- Shields the air inlet of a fan duct at the back of an incubator chamber, so that vessels and sleeves can't block it. Air must still get in freely.
- The inlet is a 56 mm hole in the duct's flat front, centred 601 mm above the chamber floor.
- The duct is 0.8 mm sheet. It has two upright slots, 2 x 16 mm, centred 144.6 mm to each side of the inlet and running from 624 to 640 mm above the floor.
- Shelves end 2 mm in front of the duct. On the highest support, a shelf lies at 558 mm and its rear edge reaches up to 569 mm. The usual top shelf lies at 507 mm and takes stacks 90 mm high.
- The roof is at 665 mm.
- Comes off by hand, for 121 °C steam; otherwise in humid air at 45 °C.
- 2,000 a year.

The cover is a shallow hood, closed in front and at the sides, and open below. Its top is folded back only 6 mm, which leaves a 10 mm slot along the duct. From below, air enters through 288 × 15 = 4,300 mm², against 2,460 mm² for the inlet, so the hood doesn't throttle the fan. With a closed top, vessels still could: on the highest support, a close row pushed back against the hood shuts the 15 mm gap below its front. That would leave 290 × 2 mm behind the shelf and 16 × 15 mm at each end, 1,060 mm² in all, or 43% of the inlet. The slot adds 288 × 10 = 2,880 mm², more than the inlet by itself. It lies 21 mm below the roof, where vessels don't reach, and stacks 90 mm high on that support leave 17 mm above them for the air.

It is 0.8 mm stainless 304, laser cut and folded, then polished. That stands steam and needs no forming die.

The hood is 290 mm wide, which brings its sides in line with the duct's slots. Each side runs on into a flat hook, so hanging it takes no extra piece. The hook is 14 mm high for a 16 mm slot and drops 4 mm behind the sheet, with 0.4 mm of play. To take the hood off, lift it and pull.

Its lower edge is level with the bottom of the inlet and 4 mm above the rear edge of a shelf on the highest support. The 16 mm depth has a price: over the last 14 mm of the usual top shelf only 66 mm of height is left, too little for a full stack.

CAD program (build123d, mm):

```python
"""Fan cover. Open below, and on top along the duct; a hook on each side hangs in the duct.

y is the height, with the chamber floor at y = 165; z runs from the hood's front back to the duct.
"""

from itertools import pairwise
from build123d import *

THIN = 0.8
HOOD_W, HOOD_Z, HOOD_DEPTH, HOOK_Z = 290, (738, 809), 16, 789  # cut off square above a shelf on the top support
HOOD_TOP = 6  # stops short of the duct, to let air in when vessels shut the gap below


def outline(*corners):
    """A face through these corners; a third number rounds its corner."""
    with BuildSketch() as face:
        Polygon(*[corner[:2] for corner in corners], align=None)
        for x, y, radius in (corner for corner in corners if len(corner) == 3):
            fillet(face.vertices().sort_by_distance((x, y, 0))[0], radius)
    return face.sketch


def fold(points, t, radius=None):
    """The section of a sheet bent along these points; its metal lies to their left."""
    radius = radius or t
    ways = [(Vector(b) - Vector(a)).normalized() for a, b in pairwise(points)]
    lefts = [Vector(-way.Y, way.X) for way in ways]
    near, far = [], []
    for point, m, n in zip(points, lefts[:1] + lefts, lefts + lefts[-1:]):
        across, turn = Vector(point) + (m + n) * (t / (1 + m.dot(n))), m.cross(n).Z
        near.append(point + ((radius + t * (turn > 0),) if turn else ()))
        far.append((across.X, across.Y) + ((radius + t * (turn < 0),) if turn else ()))
    return outline(*near, *far[::-1])


def tray(xs, ys, t, x_flanges, y_flanges=(0, 0)):
    """A sheet on z = 0 with its edges folded up by these heights; the corners stay open."""
    with BuildPart() as sheet:
        for plane, way, span, heights, ends, others in ((Plane.XZ, -1, xs, x_flanges, ys, y_flanges), (Plane.YZ, 1, ys, y_flanges, xs, x_flanges)):
            start, end = ends[0] + 2 * t * bool(others[0]), ends[1] - 2 * t * bool(others[1])
            points = dict.fromkeys([(span[0], heights[0]), (span[0], 0), (span[1], 0), (span[1], heights[1])])
            with BuildSketch(plane.offset(way * start)):
                add(fold(list(points), t))
            extrude(amount=way * (end - start))
    return sheet.part


lip = HOOD_DEPTH + THIN + 0.4
with BuildPart() as hood:
    add(tray((-HOOD_W / 2, HOOD_W / 2), HOOD_Z, THIN, (HOOD_DEPTH, HOOD_DEPTH), (0, HOOD_TOP)))
    with BuildSketch(*[Plane.YZ.offset(x) for x in (-HOOD_W / 2, HOOD_W / 2 - THIN)]):
        add(outline((HOOK_Z, HOOD_DEPTH), (HOOK_Z + 10, HOOD_DEPTH), (HOOK_Z + 10, lip + 5, 2), (HOOK_Z - 4, lip + 5, 2), (HOOK_Z - 4, lip), (HOOK_Z, lip)))
    extrude(amount=THIN)

result = hood.part
```
